Please design the side beam of a small classroom motor car. Two identical beams carry everything; we need 10,000 a year.

Measure from the beam's middle, x forward, at axle height. Steel axles of 2 mm run crosswise in the beam at x = +60 and -60. A deck lies on top, 5 mm above the axle centres; 2.3 mm tapping screws come down through it at x = +15 and -45 and reach 6 mm into the beam. On one side of the car a gearbox plate lies against the beam's inner face, with 2.6 mm tapping screws entering crosswise at x = +30 and +70, also 6 mm deep.

Pupils will add their own 2 mm shafts and 2.3 mm screws anywhere along the beam, at 5 mm pitch. The wheels reach x = +/-82.5, and the beam should not stick out past them. The car weighs 200 g and stays indoors.

The beam is a bearing, a screw base and a building strip at once, so I give it one regular pattern: 29 holes each way at 5 mm pitch, crossing in the middle of a 10 x 10 mm section 150 mm long. The pattern covers every axle and screw place, and one part serves both sides.

ABS suits tapping screws, and injection moulding makes all 58 holes at once. Pins in the mould halves form the crosswise holes; slides form the upright ones. Each hole is narrowest at the middle and widens towards both faces by 0.6 degrees of draft, so the pins pull out.

The crosswise holes are 2.15 mm at their narrowest, free for a 2 mm axle and tight enough for the 2.6 mm screws to cut a thread. The upright ones are 1.75 mm, for the 2.3 mm screws. At x = +/-60 a lead-in 2.9 mm across on both faces guides the axles. Twelve shallow ejector marks lie beside the holes on one face.

The model, in FreeCAD:

```python
"""Rail. Lies along X. The axle holes run along Z, the screw holes along Y, and they cross."""

from math import radians, tan

import FreeCAD as App
import Part
from FreeCAD import Vector

SHAFT_D = 2
RAIL_BORE = 2.15
DRAFT = 1
LEAST_DRAFT = 0.6
RAIL_L, RAIL_W = 150, 10
HOLE_PITCH, RAIL_HOLES, RAIL_LEAD = 5, 29, 0.45
RAIL_PILOT_D = 1.75
MARK_D, MARK_DEPTH, MARK_PITCH, MARKS, MARK_OFFSET, MARK_STAGGER = 2.4, 0.1, 25, 6, 2.7, 5  # ejector marks
AXLE_X = 60


def core_pin(d, direction):
    """Half of a hole through the rail: d at the middle, widening by its draft toward the face."""
    return Part.makeCone(d / 2, d / 2 + RAIL_W / 2 * tan(radians(LEAST_DRAFT)), RAIL_W / 2, Vector(0, 0, 0), direction)


def row(pitch, count):
    """X positions of a row centred on the origin."""
    return [(i - (count - 1) / 2) * pitch for i in range(count)]


half, end = RAIL_W / 2, RAIL_L / 2
lean = half * tan(radians(DRAFT))
pins = [
    core_pin(d, direction)
    for d, direction in (
        (RAIL_BORE, Vector(0, 0, 1)),
        (RAIL_BORE, Vector(0, 0, -1)),
        (RAIL_PILOT_D, Vector(0, -1, 0)),
        (RAIL_PILOT_D, Vector(0, 1, 0)),
    )
]
crossing = pins[0].multiFuse(pins[1:])

outline = [(-end, 0), (lean - end, -half), (end - lean, -half), (end, 0), (end - lean, half), (lean - end, half)]
profile = Part.makePolygon([Vector(x, -half, z) for x, z in outline + outline[:1]])
rail = Part.Face(profile).extrude(Vector(0, RAIL_W, 0))
rail = rail.cut([crossing.translated(Vector(x, 0, 0)) for x in row(HOLE_PITCH, RAIL_HOLES)])

# lead-ins for the axles
rail = rail.cut([
    Part.makeCone(SHAFT_D / 2 + RAIL_LEAD, SHAFT_D / 2, RAIL_LEAD, Vector(x, 0, side * half), Vector(0, 0, -side))
    for side in (1, -1)
    for x in row(2 * AXLE_X, 2)
])

rail = rail.cut([
    Part.makeCylinder(MARK_D / 2, MARK_DEPTH, Vector(x + dx, y, -half))
    for dx, y in ((-MARK_STAGGER, MARK_OFFSET), (0, -MARK_OFFSET))
    for x in row(MARK_PITCH, MARKS)
])

result = rail
Part.show(result)
```
